- Covers a trough with 230 V heater leads in the rear face of a heated plate, and can be removed for service with a tool.
- Datum: the middle of the rear face, at the plate's underside.
- Rear face: 365 mm long, from 4 mm below the datum to 15 mm above it. The trough spans 336 mm, from 2 to 13 mm above.
- Fixing points: four M3 screws, 9.9 mm above the datum, at 54 and 162 mm to either side. Each draws up on an aluminium spacer, 6 mm outside, earthed to the plate, whose end stands 1.4 mm behind the rear face.
- Seal: 2 mm silicone sponge over the whole rear face, squeezed to 1.4 mm.
- The cover can be touched, so it must be earthed without a wire of its own.
- A moving leg passes 20 mm behind the rear face.
- Up to 100 °C, solvent splashes.
- 150 a year.

Live leads lie behind it, so the cover has to be metal with a sure earth. The spacers offer that path if the cover touches them bare. It is therefore left uncoated: anodising would insulate it.

It is a flat strip of 6061, laser-cut to 365 x 19 mm, the full rear face, so that the sponge is pressed right to its edges. The spacers set the squeeze, and tightening the screws harder does not change it.

At 3 mm the strip takes M3 countersinks 1.7 mm deep, with 1.3 mm of metal left behind them. The heads lie flush. The cover's outer face stands 4.4 mm behind the plate, which leaves 15.6 mm to the passing leg. The four holes are drilled and countersunk in a jig after cutting. Aluminium stands the heat and the solvents.

The model, in CadQuery:

```python
"""Lead cover.

The origin lies 1.4 mm behind the datum, on the cover's inner face; y points up, z away from the plate.
"""

import cadquery as cq

CLEAR = {3: 3.4, 4: 4.5, 5: 5.5, 6: 6.6}
BED_L = 365
CLOSING_T = 4
PLATE_T = 15
COVER_T = 3
COVER_SCREWS = [(x, 9.9) for x in (-162, -54, 54, 162)]


def countersink(body, places, m):
    """For ISO 10642 heads."""
    return body.pushPoints(places).cskHole(CLEAR[m], 2 * 1.12 * m, 90)


def rear_strip(thickness):
    """A strip over the whole rear face of the bed."""
    return (
        cq.Workplane("XY", origin=(0, -CLOSING_T, 0))
        .box(BED_L, CLOSING_T + PLATE_T, thickness, centered=(True, False, False))
    )


# bare metal, earthed to the plate through the four spacers
cover = countersink(
    rear_strip(COVER_T).faces(">Z").workplane(origin=(0, 0, COVER_T)),
    COVER_SCREWS,
    3,
)

result = cover
```
